Design the front frame of a hot oven liner. It is the liner's only fixing to the painted shell, and it carries the door gasket. Dimensions are from the middle of the 600 x 900 chamber opening, x across, z up.

- The liner's walls are welded to its back round that opening.
- Bearers under the liner's floor carry its weight, and it slides on them.
- The shell's border begins at x = ±350. Mica strips 20 wide lie on it, centred on x = ±360 and z = ±510.
- Shell standoffs, 7.1 mm, under 16 mm washers: x = ±360 at z = ±150 and ±450; z = ±510 at x = 0 and ±220.
- The gasket covers 6 to 44 mm outside the opening. Its clinched standoffs, also 7.1 mm, are at x = ±333, z = 0, ±225, ±450, and at z = ±483, x = 0, ±280.

The liner heats from 20 to 200 °C while the shell stays cool. It should grow from the middle of the floor's front edge. Allow 1.2 mm for welding scatter. Moist air reaches the frame. 600 a year.

Growth decides the holes. The farthest standoff is 985 mm from the middle of the floor's edge, and 985 x 17e-6 x 180 K = 3.0 mm. Close round holes would buckle the frame or tear its fixings.

One slot, at the middle of the foot, is only 7.4 wide and upright, so it centres the liner sideways. The other 13 point to the growth centre. They are 9.5 wide, which gives 1.2 mm round a standoff, and allow 3.5 mm of travel. The 16 mm washers still lap their long edges by over 3 mm when centred.

The frame is 70 wide: 6 to the gasket, 38 under it, 6 free and 20 on the mica. Heat must cross 50 mm of thin sheet before it reaches the mica.

I cut it by laser in one piece, 740 x 1040, from 1.0 mm 304, so no joint crosses the gasket's seat. It has no bends. Sixteen 7.1 mm holes take the gasket's standoffs, and the frame is passivated after welding to the liner.

The part in build123d (millimetres):

```python
"""Throat. Its close slot at the foot centres the liner; the wide ones let it grow from there.
It is drawn flat: y here is the brief's z, and the front face lies on z = 0."""

import math
from build123d import *

RIGHT = (1, 0, 0)
FRONT = (0, -1, 0)
BASE_Z = 100
DECK_Z = 1195
MID_Z = (BASE_Z + DECK_Z) / 2
INOX = 1.0
BLANK_R = 2
ROOM_W = 600
ROOM_H = 900
COVE_R = 3
THROAT_B, BREAK_W, BREAK_T = 70, 20, 2  # throat frame and its mica strips
THROAT_Y, THROAT_SPAN = -BREAK_T - INOX, 2 * THROAT_B - BREAK_W
THROAT_GRIDS = (ROOM_W + THROAT_SPAN, 300, 2, 4), (220, ROOM_H + THROAT_SPAN, 3, 2)
THROAT_SLOT, THROAT_TRAVEL = 9.5, 3.5  # 1.2 round a standoff for the weldments' scatter; the growth at 220 C
THROAT_PLAY = 0.8  # under the washers; powder coat and the mica's adhesive take half of it
GROWTH = 2.5  # how far a hot sheet can slide along a close slot, each way
GASKET_FROM = 6
GASKET_W = 38
GASKET_SET = 2
CLINCH_POST_D = 7.1
CLINCH_POST_PLAY = 0.3
RETAINER_W = 22
RETAINER_SPAN = 2 * (GASKET_FROM + GASKET_W) - RETAINER_W
RETAINER_GRIDS = (ROOM_W + RETAINER_SPAN, 225, 2, 5), (280, ROOM_H + RETAINER_SPAN, 3, 2)


def facing(way, x, y, z):
    """A place whose z points that way; on an upright face its y points up."""
    return Location(Plane((x, y, z), RIGHT if way[2] else (-way[1], way[0], 0), way))


def polar(r, angle):
    return Vector(r, 0).rotate(Axis.Z, angle)


def grid(seat, dx, dy, nx, ny, z=0):
    return [seat * Pos((i - (nx - 1) / 2) * dx, (j - (ny - 1) / 2) * dy, z) for i in range(nx) for j in range(ny)]


def grids(seat, patterns, z=0):
    return [place for pattern in patterns for place in grid(seat, *pattern, z)]


THROAT = facing(FRONT, 0, THROAT_Y, MID_Z)
THROAT_SCREWS, GASKET_SCREWS = grids(THROAT, THROAT_GRIDS, THROAT_PLAY), grids(THROAT, RETAINER_GRIDS, GASKET_SET + INOX)


def drill(seat, places, d, reach=16):
    """Holes in the piece that sits at seat, one under each fastener."""
    with Locations(*[seat.inverse() * p for p in places]):
        Cylinder(d / 2, 2 * reach, mode=Mode.SUBTRACT)


def growth_slots(seat, places, fixed, d, inward=GROWTH, outward=GROWTH):
    """Slots in the sketch of a hot sheet, one under each fastener; they reach so far toward and away from the spot from which it grows."""
    for p in places:
        at = (seat.inverse() * p).position
        angle = math.degrees(math.atan2(at.Y - fixed[1], at.X - fixed[0]))
        with Locations(Vector(at.X, at.Y) + polar((outward - inward) / 2, angle)):
            SlotCenterToCenter(inward + outward, d, angle, mode=Mode.SUBTRACT)


datum = min(THROAT_SCREWS, key=lambda p: abs(p.position.X) + p.position.Z)
with BuildPart() as throat:
    with BuildSketch():
        RectangleRounded(ROOM_W + 2 * THROAT_B, ROOM_H + 2 * THROAT_B, BLANK_R)
        RectangleRounded(ROOM_W, ROOM_H, COVE_R, mode=Mode.SUBTRACT)
        growth_slots(THROAT, [datum], (0, -ROOM_H / 2), CLINCH_POST_D + CLINCH_POST_PLAY)
        growth_slots(THROAT, [p for p in THROAT_SCREWS if p is not datum], (0, -ROOM_H / 2), THROAT_SLOT, THROAT_TRAVEL, 0)
    extrude(amount=-INOX)
    drill(THROAT, GASKET_SCREWS, CLINCH_POST_D)

result = throat.part
```
